Two of these per truck join a forklift's welded mast to the chassis bulkhead, one above the other; that makes 400 a year.

Take the middle of the flange as the datum. Behind it is the bulkhead, 970 mm wide, with four M16 threads at ±432 across and ±40 up. In front, a horizontal mast bracket, 35 mm thick and 804 wide, meets it along its middle line. Shims 60 mm wide go in behind at the threads, to set the mast plumb.

Welding leaves the mast up to 3 mm out of place in any direction, and it must still go on. With the lift at its relief valve's limit, the upper flange is pulled off the bulkhead with 29 kN and upward with 23 kN.

The screws have to lie outside the bracket's ends, so the flange is a long strip, 930 x 130 mm, laser cut from 25 mm S355 and welded to the bracket. Each end carries 14.5 kN on the 30 mm from bracket end to screw: 435 N m / 13,540 mm³ = 32 MPa.

Its holes are 22 mm for M16 screws, which gives the 3 mm of float each way. They are drilled only when the mast is welded, from a jig on the rails' feet. Holes that wide need thick washers, 40 mm across, and these clear the bracket's ends by 10 mm.

With that float, only friction holds the upward pull. At 60 kN of preload a screw, (240 − 29) x 0.15 = 32 kN stands against 23. The screws must therefore be tightened to torque.

The part in CadQuery (millimetres):

```python
"""Mast flange."""

import cadquery as cq

SIDES = (-1, 1)


def corners(x, y, centre=(0, 0)):
    return [(centre[0] + a * x, centre[1] + b * y) for a in SIDES for b in SIDES]


FLANGE = (930, 130, 25)
FLANGE_BOLTS = corners(432, 40)
FLANGE_HOLE = 22


def make_mast_flange():
    """Drilled in the welded mast, from the rails' feet"""
    return (
        cq.Workplane("XY")
        .box(*FLANGE, centered=(True, True, False))
        .edges("|Z")
        .fillet(10)
        .faces(">Z")
        .workplane(origin=(0, 0, FLANGE[2]))
        .pushPoints(FLANGE_BOLTS)
        .hole(FLANGE_HOLE)
    )


result = make_mast_flange()
```
